- Ties the two side cheeks of a sprung rocker, which lets a cart gripper tilt over door sills, and limits the gripper's tilt.
- Datum: the rocker's front pivot; rearward and up are positive.
- Cheeks: inner faces at ±57 across, lower edges at -48, from -24 to +192. Their front lower corners stop the rocker against a post; this part must not touch first.
- The gripper turns about a pivot at +167, -24. Its two sides stand 34 to 37 from the centre line. Their underside runs at -38 and steps down to -41 near the rear end, at +190.
- It must tilt at least 10 degrees each way and then stop. Tilting, its sides dip well below the cheeks' lower edges between +18 and +135.
- The shop floor can come to -54.
- A snagged cart puts 256 N across the rocker.
- 300 a year.

Two jobs meet in one flat plate: it makes a channel of the cheeks, and its rear part is the gripper's stop. I laser-cut it from 3 mm S235 and weld it between the cheeks, flush with their lower edges. That keeps it 6 mm off the shop floor.

It is 114 mm wide and runs from -18 to +191. The front edge lies 6 mm behind the cheeks' corners, so they reach the post first.

From +18 to +135 it narrows to a waist of 62 mm, 3 mm inside the gripper's sides, which dip past it. Behind the waist it is full width again. The gripper's rear corner meets this wide end after 10.8 degrees; tilted the other way, its underside meets the wide end's front edge after 11.8.

If the waist alone took 256 N over its 117 mm, it would bend with 15 N m, or 8 MPa over 1,920 mm³.

The model, in OpenSCAD:

```openscad
// Rocker floor. The rocker's front pivot, the brief's datum, lies at y = 58, z = -466; y runs rearward and z up.

$fn = 96;

LIGHT_PLATE = 3;
ROCKER_X = 60;
ROCKER_Z = -514;
ROCKER_HEEL = 34;
ROCKER_END = 250;
// the gripper's sides dip past the waist here
ROCKER_NOTCH_X = 31;
ROCKER_NOTCH_Y = [76, 193];
NOTCH_RADIUS = 2;

x = ROCKER_X - LIGHT_PLATE;
front = ROCKER_HEEL + 6;
rear = ROCKER_END - 1;

// The notch on the +x side, open outward, with its inner corners rounded.
module notch() {
    offset(r = NOTCH_RADIUS) offset(delta = -NOTCH_RADIUS)
        translate([ROCKER_NOTCH_X, ROCKER_NOTCH_Y[0]])
            square([x - ROCKER_NOTCH_X + 2 * NOTCH_RADIUS, ROCKER_NOTCH_Y[1] - ROCKER_NOTCH_Y[0]]);
}

module floor_outline() {
    difference() {
        translate([-x, front]) square([2 * x, rear - front]);
        notch();
        mirror([1, 0]) notch();
    }
}

translate([0, 0, ROCKER_Z])
    linear_extrude(height = LIGHT_PLATE)
        floor_outline();
```
